The last segment of the thumb on a robot's display hand should look like a thumb's end and reach 30 to 40 mm beyond its joint. It turns in a cup of 10 mm radius, on a fixed tongue 4 mm thick that is rounded to 5 mm radius about a 2 mm spring pin, 18 mm long; it swings from 42° back to 85° inward, is moved by students' fingers and must stay in any pose. Five a year are needed, for dry rooms.

Students will handle this piece, so it should be smooth and have no edge to catch on. Oiled beech, turned from rod, gives that in one operation, and only the slot and pin hole remain to be cut.

The root is a ball of 9.5 mm radius, which leaves 0.5 mm all round in the cup and just covers the 18 mm pin. Behind a small shoulder the body is 19.8 mm across. From there one long arc runs into a rounded end of 5.5 mm radius, 36 mm from the joint, so there is no visible break in the outline.

The slot is 4.2 mm wide, 0.2 mm more than the tongue, and ends 5.5 mm past the pin to clear the eye. It runs right through from front to back, so the tongue can swing both ways. More than 7 mm of wood is left on each side of it to grip the pin.

The part in build123d (millimetres):

```python
"""Thumb tip."""

import math
from build123d import *

THUMB = dict(ball=9.5, body=9.9, cup=10, rim=5, eye=5, thick=4, dowel=8, grip=7, hole=2, pin_l=18)
SLOT_PLAY, EYE_PLAY = 0.2, 0.5
KNUCKLE_STEP = 1.2  # the shoulder behind each ball
THUMB_TIP = 36
THUMB_TIP_R = 5.5
BOTTOM = (Align.CENTER, Align.CENTER, Align.MIN)
TOP = (Align.CENTER, Align.CENTER, Align.MAX)
X = Vector(1, 0, 0)
Z = Vector(0, 0, 1)


def frame(at=(0, 0, 0), z=Z, x=None):
    """The place at a point whose Z axis runs along z."""
    return Location(Plane(at, x_dir=x, z_dir=z))


def bore(d, depth):
    """A hole down the -Z of each current place."""
    Cylinder(d / 2, depth, align=TOP, mode=Mode.SUBTRACT)


def knuckle_cup(joint, reach):
    """At each current place: the cup of a knuckle, open toward +Y, where the next segment bends to."""
    Sphere(joint["cup"], mode=Mode.SUBTRACT)
    Cylinder(joint["cup"], reach, align=BOTTOM, rotation=(-90, 0, 0), mode=Mode.SUBTRACT)


def segment_outline(joint, length, tip):
    """Half section of a finger segment, from the pole of its ball to its end."""
    ball, body = joint["ball"], joint["body"]
    neck = math.sqrt(ball**2 - KNUCKLE_STEP**2)
    with BuildSketch(Plane.XZ, mode=Mode.PRIVATE) as half:
        with BuildLine():
            RadiusArc((0, -ball), (neck, KNUCKLE_STEP), -ball)
            Line((neck, KNUCKLE_STEP), (body, 2 * KNUCKLE_STEP))
            if tip:
                lean = 2 * math.atan((body - tip) / (length - tip - 2 * KNUCKLE_STEP))
                side = TangentArc((body, 2 * KNUCKLE_STEP), (tip * math.cos(lean), length - tip + tip * math.sin(lean)), tangent=(0, 1))
                RadiusArc(side @ 1, (0, length), -tip)
                Line((0, length), (0, -ball))
            else:
                Polyline((body, 2 * KNUCKLE_STEP), (body, length - joint["rim"]), (0, length - joint["rim"]), (0, -ball))
        make_face()
    return half.sketch


joint = THUMB
length = THUMB_TIP
tip = THUMB_TIP_R

with BuildPart() as piece:
    revolve(segment_outline(joint, length, tip), Axis.Z)
    with Locations((0, 0, joint["eye"] + EYE_PLAY)):
        Box(joint["thick"] + SLOT_PLAY, 3 * joint["ball"], 3 * joint["ball"], align=TOP, mode=Mode.SUBTRACT)
    with Locations(frame((joint["body"], 0, 0), X)):
        bore(joint["hole"], 2 * joint["body"])
    if not tip:
        with Locations((0, 0, length)):
            knuckle_cup(joint, 2 * joint["body"])
            bore(joint["dowel"], joint["cup"] + joint["grip"])

result = piece.part
```
